Electronics, harness and brake of a robot joint need a removable cover. Heights z lie on the joint's axis; angles are from the side where the next limb branches off.

- The casting below is 118 mm across. Its rim is a slanted plane, and the cover's edge crosses the axis at z = 41.5, rising 22° toward 0°. A foam seal lies between them.
- Four M3 standoffs, 5.5 mm across flats, stand at radius 51. Their tops are at z = 62.4 (±45°) and z = 48.3 (±135°).
- Harness loops reach z = 66 within 42 mm of the axis. A 12 mm knob at 180°, z = 30.5, reaches out to radius 55.
- The cover takes knocks and leaning hands, and no edge may hurt a person.
- Coolant splash must stay out, at the screws too.
- 2,000 a year, each taken off now and then for service.

At 2,000 a year a mould pays, and PC-ABS takes knocks. The cap is one piece with a 2 mm wall, which thins to about 1.5 mm just above the ledge, and to 1.1 mm where the groove crosses it.

From the slanted edge the skin rises over a crease and a narrow ledge to a rounded shoulder and a low crown. Under the top there is room for the harness loops, and the back wall stays outside the knob.

Knocks go into the four standoffs. Each has a boss with a socket 6.5 mm wide and 2 mm deep that slips over the hexagon, 6.35 mm across its corners, and so places the cap. Above it, 2 mm of plastic takes the screw, at the foot of a 6.2 mm well where a sealing washer fits under the head. Wells and bosses have 1.5° of draft. A fine groove runs up the back.

No edge may hurt a person, so each well is open outward above the ledge. A closed well would have an outer lip only 0.6 to 0.7 mm thick there, which runs out to a feather edge of 20 to 30°. At the ledge, 1.2 mm of wall is left outside the well. The cap's lower outer edge would be a sharp 66° at the back; a bevel of 0.3 mm, which ends where the seal begins, turns it into two blunt corners of 119° and 127°. The mould must also round the ledge and the mouths of the wells by 0.5 mm, since corners of about 90° could still scrape a hand. The model below leaves these rounds out.

The part in build123d (millimetres):

```python
"""Large cap."""

import math
from types import SimpleNamespace
from build123d import *

CLEAR = {2.5: 2.9, 3: 3.4, 4: 4.5, 8: 9}
GASKET_GAP = 2
CAP_WALL, CAP_BOSS_D, CAP_WELL_D, CAP_DRAFT = 2, 9.2, 6.2, 1.5
CAP_LEDGE, CAP_BULGE, CROWN_STEP = 0.6, 0.22, 0.6  # each band of the cap above the crease bulges by this share of its taper
CAP_LINE = (1, 0.4)  # width and depth of the line up the back of a cap
CAP_EDGE = 0.3  # bevel of a cap's lower outer edge, as far in as the seal begins
CAP_SOCKET = (6.5, 2)  # each boss of a cap sits over its standoff
LUG_SEAT_D = 6.5
POST_M = 3
BIG_FET = SimpleNamespace(part="CSD19532Q5B", milliohms=4.9, l=6, w=5, row=6.2, aside=5.7, grams=0.1)
CAN_PAIR, STOP_PAIR = (1.4, "green plastic"), (1.4, "yellow plastic")  # twisted, each of two 0.08 mm2 cores
ARM_BUS = SimpleNamespace(d=4.4, bend=9, cores=[(2.1, "red plastic"), CAN_PAIR, (2.1, "black plastic"), STOP_PAIR])
ARM_PHASES = SimpleNamespace(d=4.6, bend=8.5, cores=[(2.1, "orange plastic")] * 3)


ARM_GROMMET = SimpleNamespace(name="Arm grommet", hole=7, free=4, loom=ARM_BUS, od=11, lip=1.5, grams=0.4)
SHAFT_25 = dict(  # what sits on the rotor shaft of the large and medium joints
    kit="Arm", shaft_r=12.5, shoulder_r=14.2, flats=23, cam_flats=23, bush_r=9.5, bush_l=15, tube_r=7.5, tube_wall=1.5, tube_seal_r=10.5,
    ball="6805", ball_r=18.5, ball_w=7, ball_split=14.5, lip_r=16.5, seal_r=20, back_t=11,
    wave=SimpleNamespace(od=36.6, bore=31, t=0.4, high=1.8, newtons=60, count=3),
    clip=SimpleNamespace(t=1.2, lug=4.4, back=3, hole=2, wide=4, groove=23.9, gap=4.2, edge=1.7),
    star_r=21, star_teeth=4, tooth_w=4, rib_h=13, disc=SimpleNamespace(od=35, bore=25.4, high=0.7),
    phases=ARM_PHASES, window=SimpleNamespace(l=17, w=8, aside=1), bus_plug="Power", motor_plug="Phase", bus_amps=16, amps_on=4, riser_grommet=ARM_GROMMET, cooled=True)
# The joint's z runs from the output to the cap and is 0 on the axis of the branch, which points along x.
LARGE = SimpleNamespace(
    name="Large", r=59, end=61, gap=7, bend=61, branch=72,
    seam=(41.5, 22), crease=(58.5, 49.5, 17), ledge=(55.5, 62.5, 8), top=(46, 73.5, 6), crown=(40, 7), cap_pcr=51, cap_screws={45: 10, 135: 25, 225: 25, 315: 10},
    wall=4.5, collar_r=50, spigot_bore_r=42.5, radial=(12, 4, 14), web=8, pilot_r=47, seat_h=12, shelf=48,  # screws: count, M, length
    case_r=55, case_pcr=51, case=(12, 4, 40), spline_r=42.5, out_pcr=38.5, out=(12, 4, 25),
    gear=25, teeth_r=31.75, spline_w=10, rollers_r=45, rollers_w=20, plate_t=3, brim_r=40, cam_w=7,
    stator_r=42.5, stack=23, winding=5.5, rim=2.2, gap_r=31.5, drum_r=25.5, drum_holes=(8, 19.5, 8), lead_r=36, knob_l=17,
    board_r=47.5, post_r=42, plug_r=33, riser_r=47.5, bridge_r=34, fet=BIG_FET, link_capacitors=10, grommet=ARM_GROMMET,
    disc_t=0.5, disc_free=1.25, disc_newtons=155, gear_nm=87, mean=140, peak=204, motor_nm=2.4, wound="delta, 18 A, 2750 rpm", motor_amps=14,
    grams=dict(outer=430, inner=420, spline=180, flex=140, cam=140, stack=291, windings=170, magnets=191), **SHAFT_25)


def chamfered(corners):
    """The points of an outline whose corners are (radius, z) or (radius, z, chamfer)."""
    points = []
    for k, (r, z, *cut) in enumerate(corners):
        for other in (corners[k - 1], corners[(k + 1) % len(corners)]) if cut else ():
            share = cut[0] / math.dist((r, z), other[:2])
            points.append((r + (other[0] - r) * share, z + (other[1] - z) * share))
        if not cut:
            points.append((r, z))
    return points


def half_section(corners):
    """The sketch of a round piece."""
    with BuildSketch(Plane.XZ) as section:
        with BuildLine():
            Polyline(chamfered(corners), close=True)
        make_face()
    return section.sketch


def polar(radius, angle, z=0):
    return Vector(radius * math.cos(math.radians(angle)), radius * math.sin(math.radians(angle)), z)


def slanted(z, slant):
    """A plane across the joint's axis that rises toward the branch."""
    return Plane(Location((0, 0, z), (0, -slant, 0)))


def lug_seats(j):
    """The milled seats of the cap's standoffs, each just under the seam; their x points away from the axis."""
    z, slant = j.seam[0], math.radians(j.seam[1])
    heights = {angle: z - GASKET_GAP / math.cos(slant) + (polar(j.cap_pcr, angle).X - LUG_SEAT_D / 2 - 0.5) * math.tan(slant) for angle in j.cap_screws}
    return [Rot(0, 0, angle) * Pos(j.cap_pcr, 0, round(height, 1)) for angle, height in heights.items()]


def cap_seats(j):
    """Where the cap bears on its standoffs."""
    return [seat * Pos(0, 0, length) for seat, length in zip(lug_seats(j), j.cap_screws.values())]


def bulged(low, high):
    """Two rings of a cap, and one between them."""
    r, z, slant = ((a + b) / 2 for a, b in zip(low, high))
    return low, (r + CAP_BULGE * (low[0] - high[0]), z, slant), high


def cap_dome(j, wall=0):
    """The cap's skin in three bands from the slanted seam to the crown, or with wall the room under it."""
    def inset(ring, inward, down):
        return ring[0] - inward, ring[1] - down, ring[2]

    seam, crease, top = inset((j.r, *j.seam), wall, 0), inset(j.crease, wall, wall / 4), inset(j.top, wall / 2, wall)
    under, over = [inset(j.ledge, wall, wall / 2)] * 2 if wall else (j.ledge, inset(j.ledge, CAP_LEDGE, 0))
    (edge, high), lid = j.crown, slanted(*top[1:]).location
    rim = seam if wall else inset(seam, 0, -CAP_EDGE)
    bevel = () if wall else ((inset(seam, CAP_EDGE, 0), rim),)
    with BuildPart(mode=Mode.PRIVATE) as dome:
        for band in (*bevel, (rim, crease), bulged(crease, under), bulged(over, top)):
            for radius, z, slant in band:
                with BuildSketch(slanted(z, slant)):
                    Ellipse(radius / math.cos(math.radians(slant)), radius, rotation=180)
            loft()
        with BuildSketch(Plane(lid * Plane.XZ.location)):
            with BuildLine():
                Polyline((0, high), (0, 0), (edge, 0), (edge - CROWN_STEP, CROWN_STEP))
                TangentArc((0, high), (edge - CROWN_STEP, CROWN_STEP), tangent=(1, 0))
            make_face()
        revolve(axis=lid.z_axis)
    return dome.part


def cap_line(j):
    """A fine groove up the back, from the crease over the ledge to the top."""
    wide, deep = CAP_LINE
    bands = bulged(j.crease, j.ledge), bulged((j.ledge[0] - CAP_LEDGE, *j.ledge[1:]), j.top)
    low, high = ([(deep - r, z - r * math.tan(math.radians(slant))) for r, z, slant in band] for band in bands)
    with BuildPart(mode=Mode.PRIVATE) as line:
        with BuildSketch(Plane.XZ):
            with BuildLine():
                Spline(low)
                Line(low[-1], high[0])
                Spline(high)
                Polyline(high[-1], (high[-1][0], j.top[1]), (-j.r - 1, j.top[1]), (-j.r - 1, low[0][1] + 1), low[0])
            make_face()
        extrude(amount=wide / 2, both=True)
    return line.part


def cap_cones(j, corners):
    """One round form at each of the cap's screws; from its last corner it runs up with draft."""
    (r, z), high = corners[-1], j.r / 2
    with BuildPart(mode=Mode.PRIVATE) as cone:
        revolve(half_section([*corners, (r + high * math.tan(math.radians(CAP_DRAFT)), z + high), (0, z + high)]), Axis.Z)
    return [seat * cone.part for seat in cap_seats(j)]


def cap_wells(j):
    return cap_cones(j, [(0, 0), (CLEAR[POST_M] / 2, 0), (CLEAR[POST_M] / 2 + 0.05, CAP_WALL), (CAP_WELL_D / 2, CAP_WALL)])


def well_mouths(j):
    """Above the ledge each well is open outward, so that no thin lip stands there. The mould rounds the mouths and the ledge by 0.5."""
    low, high = CAP_WELL_D / 2 - 0.1, j.r / 2  # a little narrower than the well, so that the sides cut its wall cleanly
    wide = low + high * math.tan(math.radians(CAP_DRAFT))
    with BuildPart(mode=Mode.PRIVATE) as mouths:
        for seat in cap_seats(j):
            with BuildSketch(Plane(seat * Pos(0, 0, CAP_WALL) * Plane.YZ.location)):
                Polygon((-low, 0), (low, 0), (wide, high), (-wide, high), align=None)
            extrude(amount=j.r - j.cap_pcr)
        split(bisect_by=slanted(*j.ledge[1:]), keep=Keep.TOP)
    return mouths.solids()


def cap_room(j):
    socket, deep = CAP_SOCKET[0] / 2, CAP_SOCKET[1]
    with BuildPart(mode=Mode.PRIVATE) as room:
        add(cap_dome(j, CAP_WALL))
        add(cap_cones(j, [(0, 0), (socket, 0), (socket, 0.3 - deep), (socket + 0.3, -deep), (CAP_BOSS_D / 2, -deep)]), mode=Mode.SUBTRACT)
    return room.part


j = LARGE

with BuildPart() as cap:
    add(cap_dome(j))
    add(cap_room(j), mode=Mode.SUBTRACT)
    add(cap_wells(j), mode=Mode.SUBTRACT)
    add(well_mouths(j), mode=Mode.SUBTRACT)
    add(cap_line(j), mode=Mode.SUBTRACT)

result = cap.part
```
